Your sheet forms the core of an eight-pole rotor. Two packs, each 28 mm high, sit end to end on a shaft. To cancel cogging, the magnet rows of the two packs must stand 7.5° apart, and I want one sheet for both.

The shaft's seat is 22.04 in diameter, with a single keyway 3 wide whose floor lies 9.5 from the axis. Eight magnets per pack are glued round the outside. Their inner face is an arc of radius 20.2 and 14.25 across, with side edges 1.2 high. They must be evenly spaced without a fixture.

Peak torque is 11.55 N m and top speed 6,000 rpm. Inertia counts: take out whatever iron the flux can spare. A motor uses 112 sheets of 0.5 mm, so plan for 1,344,000 a year.

One sheet can serve both packs if turning it over changes the angle. The key therefore stands 3.75° off a pole's centre, and a pack fitted upside down lands 7.5° from the other.

The sheet is M400-50A, punched complete in a progressive die, with the key as part of the bore. The bore is 22.08, which leaves 0.04 for glue. At peak torque the key's flank sees about 20 MPa over the whole length, even if the glue carries nothing.

Eight ribs, 1.2 wide and 0.7 high, stand between the magnets and space them, leaving 0.05 a side. They stay below the magnets' 1.2 mm edges.

Weight comes out through a window under each pole's centre, where the flux parts to both sides and little runs round the core. Spokes about 1.9 wide remain between the windows and tie the rim to the bore.

The part in CadQuery (millimetres):

```python
"""Rotor lamination."""

import math
import cadquery as cq

SHEET = 0.5
POLES, SKEW = 8, 7.5  # the key lies half the skew off a pole, and the rear pack is turned over
CORE_D, PLATE_BORE, PLATE_PRESS, CORE_PLAY = 40.4, 22, 0.04, 0.04  # the balancing plates are pressed on the seat, the packs bonded
CORE_SEAT = PLATE_BORE + PLATE_PRESS
KEY_W, KEY_R, KEY_PLAY = 3, 9.5, 0.03  # the shaft's keyway and the radius of its floor
RIB_W, RIB_H = 1.2, 0.7
LIGHTENING = [(12.8, 4.3, 0.8), (16, 5.6, 0.8), (18.7, 0, 2)]  # half a window under each pole


def polar(r, degrees):
    return r * math.cos(math.radians(degrees)), r * math.sin(math.radians(degrees))


def turned(corner, degrees):
    """A corner (x, y) or (x, y, radius), turned about the origin."""
    x, y, *radius = corner
    return (*polar(math.hypot(x, y), math.degrees(math.atan2(y, x)) + degrees), *radius)


def both_sides(corners):
    """An outline from its half above the X axis."""
    return [*corners, *((x, -y, *r) for x, y, *r in reversed(corners) if y)]


def outline(corners):
    """The closed wire through the corners (x, y) or (x, y, radius)."""
    spots, bends = [cq.Vector(*c[:2]) for c in corners], []
    for k, p in enumerate(spots):
        radius = corners[k][2] if len(corners[k]) > 2 else 0
        a, b = (spots[k - 1] - p).normalized(), (spots[(k + 1) % len(spots)] - p).normalized()
        half = a.getAngle(b) / 2
        reach, inset = radius / math.tan(half), radius / math.sin(half) - radius
        bends.append((p + a * reach, p + (a + b).normalized() * inset, p + b * reach) if radius else (p,))
    start = bends[0][-1]
    wire = cq.Workplane("XY").moveTo(start.x, start.y)
    for bend in bends[1:] + bends[:1]:
        wire = wire.lineTo(bend[0].x, bend[0].y)
        if len(bend) == 3:
            wire = wire.threePointArc((bend[1].x, bend[1].y), (bend[2].x, bend[2].y))
    return wire.close()


POLE_ANGLES = [SKEW / 2 + k * 360 / POLES for k in range(POLES)]


def rotor_outline():
    """Eight arcs for the magnets, with a rib between each two."""
    r = CORE_D / 2
    foot = math.sqrt(r ** 2 - (RIB_W / 2) ** 2)
    half = 180 / POLES - math.degrees(math.asin(RIB_W / 2 / r))
    rib = [turned(c, 180 / POLES) for c in ((foot, -RIB_W / 2), (r + RIB_H, -RIB_W / 2, 0.25), (r + RIB_H, RIB_W / 2, 0.25), (foot, RIB_W / 2))]
    return [turned(c, a) for a in POLE_ANGLES for c in [(r / math.cos(math.radians(half)), 0, r - 0.02), *rib]]


def rotor_bore():
    """The bore, as three arcs, and the key that stands in it on X."""
    r, half = (CORE_SEAT + CORE_PLAY) / 2, KEY_W / 2 - KEY_PLAY
    start = math.degrees(math.asin(half / r))
    step = (180 - start) / 3
    corner = r / math.cos(math.radians(step))
    return both_sides([(KEY_R + 0.15, half, 0.25), polar(r, start), (*polar(corner, start + step), r - 0.001), (-corner, 0, r - 0.001)])


sheet = outline(rotor_outline()).extrude(SHEET)
sheet = sheet.cut(outline(rotor_bore()).extrude(SHEET))

window = outline(both_sides(LIGHTENING)).extrude(SHEET)
for angle in POLE_ANGLES:
    sheet = sheet.cut(window.rotate((0, 0, 0), (0, 0, 1), angle))

result = sheet
```
